On a folding propeller, two blades swing on 8 mm shoulder screws, 38 mm either side of the shaft. A hub holds each screw's lower end in a seat 4 mm deep. This piece closes the 13 mm gap above the hub and holds the screws' upper ends, so that they can't tilt. It rests on the hub's 44 mm round boss, where four M4 screws pass on a 32 mm circle, at 45° to the line of the blades. At 4,400 rpm each blade pulls outward with 4.8 kN, 5.7 mm above the hub's face. Spray reaches it, and 640 are needed a year.

The blade's pull is shared between hub and plate by its height between them, and just under half, about 2.2 kN, comes up here. The two blades pull in opposite directions, so the plate works mainly as a flat strap.

I make it 3 mm thick and 28 mm wide at the pivots. Beside an 8 mm hole 60 mm² are left, or 37 MPa. The screw bears on its hole with 2,240 / (8 × 3) = 93 MPa. 7075-T6 keeps that hole from stretching under repeated starts.

The pivot holes are reamed, because play there would let the screws lean and the blades run out of track. The outline widens to 44 mm over the boss, with 8 mm fillets where it narrows again, and there is a 16 mm hole in the centre. A flat cut blank suits all this; it is tumbled and anodised.

The part in CadQuery (millimetres):

```python
"""Clamp plate."""

import cadquery as cq

PROP_CIRCLE = 32
PIVOT_R = 38
PIVOT_D = 8
HUB_BOSS_D = 44
HUB_W = 28
CLAMP_T = 3
CLEAR = {3: 3.4, 4: 4.5, 5: 5.5, 6: 6.6}
BOTH = (1, -1)

PIVOTS = [(s * PIVOT_R, 0) for s in BOTH]

plate = (
    cq.Workplane("XY")
    .slot2D(2 * PIVOT_R + HUB_W, HUB_W)
    .extrude(CLAMP_T)
    .union(cq.Workplane("XY").circle(HUB_BOSS_D / 2).extrude(CLAMP_T))
    .edges("|Z")
    .filter(lambda e: abs(e.Center().x) < HUB_BOSS_D / 2 and abs(e.Center().y) > 1)
    .fillet(8)
)

plate = (
    plate.faces(">Z").workplane(origin=(0, 0, CLAMP_T))
    .polarArray(PROP_CIRCLE / 2, 45, 360, 4)
    .hole(CLEAR[4])
    .faces(">Z").workplane(origin=(0, 0, CLAMP_T))
    .hole(16)
    .faces(">Z").workplane(origin=(0, 0, CLAMP_T))
    .pushPoints(PIVOTS)
    .hole(PIVOT_D)
)

result = plate
```
